The rear of an indoor robot rests on a bought ball unit, which has to be joined to a frame above it. Taking the floor under the ball as datum, in mm with x forward, the unit's seat lies at z 46, with a body 52 across and M5 screws from below at y ±37; the frame's underside is at z 68, with M4 threads at (±20, ±58) and screw heads, 7 across and 4 high, hanging from it at (3.5, ±58). The ball takes up to 100 N upward, and up to 64 N fore and aft at the floor where it meets a 3 mm sill; 120 a year.

There are 22 mm to bridge, and both faces are flat, so a folded hat of 2 mm steel fits: a crown of 56 x 96 mm on the ball unit, two legs, and feet turned outward so that their screws can be reached from below. It is laser cut, folded and zinc plated.

The unit's body supports the crown out to 26 mm, and the legs stand at 47, so half the load bends it over 21 mm. 50 x 21 = 1,050 N mm on a 56 x 2 section gives 28 MPa. The legs run fore and aft over the full 56 mm, edge-on to the push from a sill.

Holes for M5 clinch nuts in the crown let the ball unit be changed from below. An 8 mm hole in each foot clears the hanging screw head by 0.5 mm all round.

The part in CadQuery (millimetres):

```python
"""Ball bracket. A hat, with the ball unit's seat on z = 0."""

import cadquery as cq

UPPER_X = 1.5
WHEEL_D = 100
AXLE_Z = WHEEL_D / 2
CLEAR = {2: 2.4, 3: 3.4, 4: 4.5, 5: 5.5}  # ISO 273 medium
CLINCH_HOLE = {3: 4.2, 4: 5.4, 5: 6.4, 6: 8.7}  # self-clinching nuts
SIDES = (-1, 1)  # right, left
BLOCK_HEIGHT = 18
PLATE = 2
BASE_Z = AXLE_Z + BLOCK_HEIGHT
COLUMN_X, COLUMN_Y = 158, 58
BALL_X = -160
BALL_UNIT_H = 46
BALL_BOLTS = 74
BALL_BRACKET_L, BALL_BRACKET_W, BALL_FOOT = 56, 96, 18
BALL_FOOT_HOLES = [(s * 20, t * COLUMN_Y) for s in (-1, 1) for t in (-1, 1)]
BALL_HOLES = [(0, s * BALL_BOLTS / 2) for s in SIDES]

y, height = BALL_BRACKET_W / 2, BASE_Z - PLATE - BALL_UNIT_H
inner = PLATE  # bend radii
outer = inner + PLATE

bracket = (
    cq.Workplane("YZ")
    .lineTo(y - outer, 0)
    .tangentArcPoint((y, outer), relative=False)
    .lineTo(y, height - inner)
    .tangentArcPoint((y + inner, height), relative=False)
    .lineTo(y + BALL_FOOT, height)
    .lineTo(y + BALL_FOOT, height + PLATE)
    .lineTo(y + inner, height + PLATE)
    .tangentArcPoint((y - PLATE, height - inner), relative=False)
    .lineTo(y - PLATE, outer)
    .tangentArcPoint((y - outer, PLATE), relative=False)
    .lineTo(0, PLATE)
    .close()
    .extrude(BALL_BRACKET_L / 2, both=True)
    .mirror("XZ", union=True)
)

seat_holes = cq.Workplane("XY").pushPoints(BALL_HOLES).circle(CLINCH_HOLE[5] / 2).extrude(PLATE)
feet = cq.Workplane("XY").workplane(offset=height)
foot_holes = feet.pushPoints(BALL_FOOT_HOLES).circle(CLEAR[4] / 2).extrude(PLATE)
head_holes = (  # room for the screw heads that hang from the frame
    feet.pushPoints([(UPPER_X - COLUMN_X - BALL_X, s * COLUMN_Y) for s in SIDES])
    .circle(8 / 2)
    .extrude(PLATE)
)

result = bracket.cut(seat_holes).cut(foot_holes).cut(head_holes)
```
